Wanted: the soft working surface for the right half of a robot vacuum's main brush, 300,000 a year. It must lift grit and hair from hard floor and carpet and move both towards the middle of the machine, where the suction opening is.

- It is bonded to a stiff conical core 71 mm long, 21.9 mm across at the driven outer end and 23.4 at the free inner end.
- Axis 19.5 mm above the floor; the unit can sink a further 1 mm.
- The tunnel round the brush has a radius of 20.1 mm.
- About 1,300 rpm, sweeping rearward over the floor.
- It should run quietly, without a beat as blades strike the floor.

Reach comes first. The tunnel allows 20.1 mm, so the blades end at a radius of 19.4 and clear it by 0.7. They just skim a hard floor and press on it once the unit sinks.

There are five blades, 1.6 mm thick, standing 4.9 mm out of a 29 mm sleeve. Each twists by 70 degrees along its length. With blades 72 degrees apart, one leaves the floor almost exactly as the next arrives, so contact is nearly continuous and there is little beat. The hand of the twist makes the contact run from the driven end to the free end, which carries hair to the middle.

TPE is moulded straight onto the core, so no joint can slip. The sleeve is 2.8 to 3.5 mm thick over the cone. The twisted blades would lock in a rigid mould, but they are soft enough to strip from a split one.

The model, in CadQuery:

```python
"""Right roller: the left one, mirrored. It turns about z; its driven end lies at z = -4.5, its free end at z = -75.5."""

import cadquery as cq

DRAFT = 0.6
ROLLER_R = 19.4
ROLLER_L = 71


def roller_cone():
    return cq.Workplane("XY", origin=(0, 0, -4.5 - ROLLER_L)).circle(23.4 / 2).extrude(ROLLER_L, taper=DRAFT)


def make_left_roller():
    blades = (
        cq.Sketch()
        .circle(29 / 2)
        .parray((10 + ROLLER_R) / 2, 0, 360, 5)
        .rect(ROLLER_R - 10, 1.6)
        .reset()
        .clean()
    )
    return (
        cq.Workplane("XY", origin=(0, 0, -4.5))
        .placeSketch(blades)
        .twistExtrude(-ROLLER_L, 70)
        .cut(roller_cone())
    )


result = make_left_roller().mirror("XZ")
```
